Three identical small windows go in the face of a toy drone's camera housing, 300,000 a year. One covers a working camera; the other two are for looks, over blind seats. All should look like real, domed lenses.

Each drops in from the front and is glued into a round seat of 4.16 mm diameter. Measured forward from the seat's floor, the surrounding ring ends at 1.2 mm. Under the working one the floor has a 3.1 mm hole, and the camera's snout ends 0.1 mm behind the floor, with a 1.6 mm opening. That camera has fixed focus, and the window must not disturb it. It lies open at the front of the housing, and gets fingers, dust and light knocks.

A dome with a flat back would be a magnifier and would spoil the fixed focus. So the back is hollow as well. I mould it in acrylic, which is clear and takes its polish from the tool.

The front has a radius of 4.25 mm, the back 3.9 mm, and the middle is 1.1 mm thick. With an index of 1.49, the radii give 1/4.25 - 1/3.9 = -0.021, and the thickness adds 0.49 x 1.1 / (1.49 x 4.25 x 3.9) = +0.022. They cancel almost completely: the focal length is about 3 m, next to nothing for a tiny camera.

The hollow is 3 mm across, wider than the camera's opening, and leaves a flat rim to glue. The outside is 4 mm, with 0.16 mm of play in the seat. One side has a flat, 1.8 mm from the axis, where the gate's stub stays clear of the bore. A flat at 1.6 mm would cut too deep: the rim there would lap the floor round the 3.1 mm hole by only 0.05 mm, and the window can shift 0.08 mm, so a slit could open that lets dust or glue in to the camera. At 1.8 mm the flat keeps a lap of at least 0.17 mm and leaves 0.28 mm for the stub. The crown stands 1.4 mm high, just proud of the ring.

The part in CadQuery (millimetres):

```python
"""Lens. A domed window. Its hollow back leaves it without power, so the camera keeps its focus; the two upper ones are dummies."""

import cadquery as cq

LENS_D = 4
LENS_FLAT = LENS_D / 2 - 0.2  # a flat down one side, over the full height, keeps the stub of the gate off the seat's bore; the rim still laps the floor round the camera's hole

lens = (
    cq.Workplane("XZ")
    .moveTo(0, 1.4)
    .lineTo(0, 0.3)
    .radiusArc((1.5, 0), 3.9)
    .lineTo(LENS_D / 2, 0)
    .lineTo(LENS_D / 2, 0.9)
    .radiusArc((0, 1.4), -4.25)
    .close()
    .revolve(360, (0, 0), (0, 1))
)
flat = (
    cq.Workplane("XY")
    .center(-LENS_FLAT - LENS_D / 2, 0)
    .rect(LENS_D, 2 * LENS_D)
    .extrude(2)
)

result = lens.cut(flat)
```
